A raised band runs round a desk at two levels, and this piece is its length along the side of the case. At the lower level it must hide the 25 mm edge of a plywood base. At the upper it lies on the flat face of the case side, whose front 13 mm are solid walnut, with the corner rounded to 3 mm. Each length starts at the case's front corner, where it meets the band's front length at a right angle, and ends 580 mm behind it, flush with the rear of the case. The front lengths take their section from this one. Each desk has both levels on both sides, so 96 pieces are needed a year. They are on show with dark brown polished furniture, and get knocked by chairs and vacuum cleaners.

One piece should serve all four places. Its section is therefore the same above and below its middle: 25 mm high, to cover the base's edge exactly, and 7 mm proud, with both outer edges rounded to 2 mm against knocks. Turned over, the right-hand length becomes the left-hand one.

It is solid walnut, run on a moulder and varnished. The front end is mitred at 45°, so the outer face is 7 mm longer than the glued face and no end grain shows at the corner. At the upper level the case's rounded corner leaves a hollow behind the mitre, up to 1.2 mm across, which must be closed with walnut-coloured filler when the mitre is glued. The rear end is sawn square, flush with the back of the case. The grain runs along the 580 mm, where wood hardly moves, so the length can be glued to plywood over its whole face; the 13 mm of walnut at the upper level are too short to matter.

The model, in CadQuery:

```python
"""Side moulding. The origin is at the middle of the glued face; the mitred front end is at +x, and y points out from the case."""

import cadquery as cq

DEPTH = 580
BAND, BAND_OUT, BAND_ROUND = 25, 7, 2  # mouldings; base and top are as thick as they are high

length = DEPTH
mitres = 1

plan = [(-length / 2, 0), (length / 2, 0), (length / 2 + BAND_OUT, BAND_OUT), (-length / 2 - (mitres - 1) * BAND_OUT, BAND_OUT)]
moulding = (
    cq.Workplane("XY")
    .polyline(plan)
    .close()
    .extrude(BAND / 2, both=True)
    .edges("|X and >Y")
    .fillet(BAND_ROUND)
)

result = moulding
```
